Beside the driven roller of a malt mill runs a second one, turned only by the grain between them. Please design it. Taking its mid-length as datum, it runs in two bronze bushes of 8 mm bore, chamfered 0.4 mm at both ends, that reach from ±63.7 to ±71.7 mm, where their seats are closed. The bushes' inner ends stop it endwise, and we want about 0.4 mm of float.

The user sets the two ends one after the other, so for a while one bush may stand 1.9 mm out of line with the other. The roller must not bind then. The driven roller is 32 mm across over its knurl, and the centres range from 32.65 to 34.55 mm; the gap must cover 0.8 to 2.2 mm and draw in 3 mm kernels. Grain pushes the rollers apart with 500 N in all. Expect the odd stone, and damp storage. Yearly need: 2,000.

Binding decides the journals. With the bushes 1.9 mm out of line over about 135 mm, the roller tilts by 0.014. Across the 6.4 mm of journal that bears, this takes 0.09 mm, so the journals are 7.9 mm in the 8 mm bores, which is just enough.

They end at ±71.0 mm, 0.7 mm short of the closed seats, so the shoulders of the 127 mm body touch the bushes first. Each journal carries 250 N about 4 mm from its shoulder: 1,000/48 = about 21 MPa, which is low. A 0.5 mm radius eases the root.

The body is 32 mm over the knurl, which gives gaps of 0.65 to 2.55 mm. It is turned and knurled from 420 stainless and hardened to 50 HRC against stones. The journals are then ground between centre holes in both ends.

CAD program (FreeCAD, mm):

```python
"""Idler roller."""

from math import radians, sqrt, tan

import FreeCAD as App
import Part
from FreeCAD import Vector

EDGE = 0.5
ROLLER_D, ROLLER_L = 32, 127  # over the tips of the diamond knurl, which are turned to this size after knurling; the teeth, at 2.1 pitch, are not drawn
ROOT_R = 0.5  # at the journals' shoulders, within the bushes' chamfers but for 0.01
CENTRE_DEPTH, CENTRE_ANGLE = 3, 60  # the journals are ground between centres
IDLER_JOURNAL_D = 8
IDLER_BUSH_L = 8
IDLER_PLAY = 0.1  # lets the idler lie askew while one end is set before the other


def roller(journal_d, back, front):
    """A roller about its middle, with journals that end at z = -back and z = front."""
    journal_r, body_r, shoulder = journal_d / 2, ROLLER_D / 2, ROLLER_L / 2
    centre_r = CENTRE_DEPTH * tan(radians(CENTRE_ANGLE / 2))
    root_mid = ROOT_R * (1 - 1 / sqrt(2))  # from the sharp corner to the middle of the root's arc, along x and z

    back_journal = Part.makePolygon([
        Vector(0, 0, -back + CENTRE_DEPTH),
        Vector(centre_r, 0, -back),
        Vector(journal_r - EDGE, 0, -back),
        Vector(journal_r, 0, -back + EDGE),
        Vector(journal_r, 0, -shoulder - ROOT_R),
    ])
    back_root = Part.Arc(
        Vector(journal_r, 0, -shoulder - ROOT_R),
        Vector(journal_r + root_mid, 0, -shoulder - root_mid),
        Vector(journal_r + ROOT_R, 0, -shoulder),
    ).toShape()
    body = Part.makePolygon([
        Vector(journal_r + ROOT_R, 0, -shoulder),
        Vector(body_r - EDGE, 0, -shoulder),
        Vector(body_r, 0, -shoulder + EDGE),
        Vector(body_r, 0, shoulder - EDGE),
        Vector(body_r - EDGE, 0, shoulder),
        Vector(journal_r + ROOT_R, 0, shoulder),
    ])
    front_root = Part.Arc(
        Vector(journal_r + ROOT_R, 0, shoulder),
        Vector(journal_r + root_mid, 0, shoulder + root_mid),
        Vector(journal_r, 0, shoulder + ROOT_R),
    ).toShape()
    front_journal = Part.makePolygon([
        Vector(journal_r, 0, shoulder + ROOT_R),
        Vector(journal_r, 0, front - EDGE),
        Vector(journal_r - EDGE, 0, front),
        Vector(centre_r, 0, front),
        Vector(0, 0, front - CENTRE_DEPTH),
        Vector(0, 0, -back + CENTRE_DEPTH),
    ])

    profile = Part.Face(Part.Wire([back_journal, back_root, body, front_root, front_journal]))
    return profile.revolve(Vector(0, 0, 0), Vector(0, 0, 1), 360)


end = ROLLER_L / 2 + IDLER_BUSH_L - EDGE

result = roller(IDLER_JOURNAL_D - IDLER_PLAY, end, end)
Part.show(result)
```
